Wanted: the body of a wheelchair's wheel motor, which holds motor, brake and gearbox in line. Distances run from its mounting face toward the wheel.

- Stator: 85 mm across, from 16 to 34 mm; its windings stand out 4 mm more. The air gap is only 0.5 mm.
- Shaft bearing: 6001, its face toward the wheel at 7 mm.
- Gearbox: an 85 mm spigot with an O-ring, flange at 39 mm, six M4 screws on a 94.6 mm circle.
- Brake: 64 mm across, on the other end, four M4 screws on a 56 mm circle; its O-ring needs a flat face.
- Bracket: 66.4 mm bore, four M6 screws on an 86 mm circle.
- A sensor board with two M3 screws, 25 mm from the axis, faces the windings. A 6 mm lead goes out through the mounting face.
- One design serves both sides of the chair, turned 22.5 degrees one way or the other.
- The wheel's rim, 109 mm inside, turns round it.
- Splashes; 220 W motor; 30 N m; ten a year.

The 0.5 mm air gap rules this part: stator and bearing must share one axis. So the housing is turned from 6061-T6 bar, with both seats bored in one chucking. The alloy also leads the stator's heat straight to the outside.

The stator's 85.06 mm bore runs on to the open end and takes the gearbox's spigot too. Behind it a 76 mm chamber gives room for windings and sensor board. On the other end a pilot 66 mm across and 4 mm high centres the bracket, and its flat face seals the brake.

The outside is 104 mm, which leaves 2.5 mm to the turning rim and 9.5 mm of wall for the gearbox's threads.

There are eight M6 threads, 45 degrees apart, though only four are used. Turned by half that pitch either way, the same housing suits left and right. All threads are blind, so no screw hole lets water in; the lead has its own 8 mm hole with a grommet.

The model, in CadQuery:

```python
"""Motor housing. z runs along the axle toward the wheel; the mounting face is at z = -62, so a distance from that face is z + 62."""

from math import cos, hypot, radians, sin
import cadquery as cq

DRUM_R, DRUM_FACE_Z = 52, -62
DRUM_LIP_Z, DRUM_FLOOR_Z, COIL_ROOM_R, PILOT_R, PILOT_Z = -23, -55, 38, 33, -66
MOUNT_SCREW_R = 43
MOTOR_TWIST, MOUNT_TAP_DEPTH = 22.5, 13  # the housing has eight tapped holes, and is turned by half their pitch one way or the other to suit its side
LEAD_HOLE_R, LEAD_HOLE_D, LEAD_HOLE_DEPTH, LEAD_ANGLE = 39.5, 8, 11, 270
STACK = (-46, -28)
STATOR_R = 42.5
HALL_TURN = 135
HALL_SCREW_R, HALL_SCREW_ANGLES, HALL_TAP_DEPTH = 25, (42, 138), 7
GEAR_SCREW_R = 47.3
GEAR_SCREWS = range(0, 360, 60)
GEAR_TAP_DEPTH = 14
BRAKE_SCREW_R, BRAKE_SCREWS, BRAKE_TAP_DEPTH = 28, (45, 135, 225, 315), 8.5
BEARINGS = {"608": (8, 22, 7, 12.5), "6001": (12, 28, 8, 17.1), "6201": (12, 32, 10, 18.4)}  # bore, outside, width, inner ring
SEATS = {name: sizes[1] / 2 - 0.008 for name, sizes in BEARINGS.items()}  # radii of the outer rings' press seats, N7
MOTOR_BEARING_Z = DRUM_FLOOR_Z - BEARINGS["6001"][2]
DRUM = [(12.5, MOTOR_BEARING_Z), (SEATS["6001"], MOTOR_BEARING_Z), (SEATS["6001"], DRUM_FLOOR_Z, 0.5), (COIL_ROOM_R, DRUM_FLOOR_Z), (COIL_ROOM_R, STACK[0]),
        (STATOR_R + 0.03, STACK[0]), (STATOR_R + 0.03, DRUM_LIP_Z, 0.8), (DRUM_R, DRUM_LIP_Z, 0.5), (DRUM_R, DRUM_FACE_Z, 1), (PILOT_R, DRUM_FACE_Z), (PILOT_R, PILOT_Z, 0.5), (12.5, PILOT_Z)]


def polar(r, angle):
    return r * cos(radians(angle)), r * sin(radians(angle))


def chamfered(outline):
    """The corners of an outline, each with its chamfer."""
    points = []
    for i, (r, z, *size) in enumerate(outline):
        for other in (outline[i - 1], outline[(i + 1) % len(outline)]) if size else ():
            share = size[0] / hypot(other[0] - r, other[1] - z)
            points.append((r + (other[0] - r) * share, z + (other[1] - z) * share))
        points += [] if size else [(r, z)]
    return points


DRUM_TAPS = [  # radius, angles, face, direction, thread and depth; all are blind
    (MOUNT_SCREW_R, [MOTOR_TWIST + 45 * i for i in range(8)], DRUM_FACE_Z, 1, 6, MOUNT_TAP_DEPTH), (BRAKE_SCREW_R, BRAKE_SCREWS, PILOT_Z, 1, 4, BRAKE_TAP_DEPTH),
    (GEAR_SCREW_R, GEAR_SCREWS, DRUM_LIP_Z, -1, 4, GEAR_TAP_DEPTH), (HALL_SCREW_R, [HALL_TURN + a for a in HALL_SCREW_ANGLES], DRUM_FLOOR_Z, -1, 3, HALL_TAP_DEPTH)]

drum = cq.Workplane("XZ").polyline(chamfered(DRUM)).close().revolve(360, (0, 0), (0, 1))
for r, angles, z, way, d, depth in DRUM_TAPS:
    taps = cq.Workplane("XY", origin=(0, 0, z)).pushPoints([polar(r, angle) for angle in angles]).circle(d / 2).extrude(way * depth)
    drum = drum.cut(taps)

lead_hole = (
    cq.Workplane("XZ", origin=(*polar(LEAD_HOLE_R, LEAD_ANGLE), DRUM_FACE_Z))
    .moveTo(0, 0)
    .lineTo(LEAD_HOLE_D / 2, 0)
    .lineTo(LEAD_HOLE_D / 2, LEAD_HOLE_DEPTH)
    .lineTo(0, LEAD_HOLE_DEPTH + 0.3 * LEAD_HOLE_D)  # the drill's point
    .close()
    .revolve(360, (0, 0), (0, 1))
)
drum = drum.cut(lead_hole)

result = drum
```
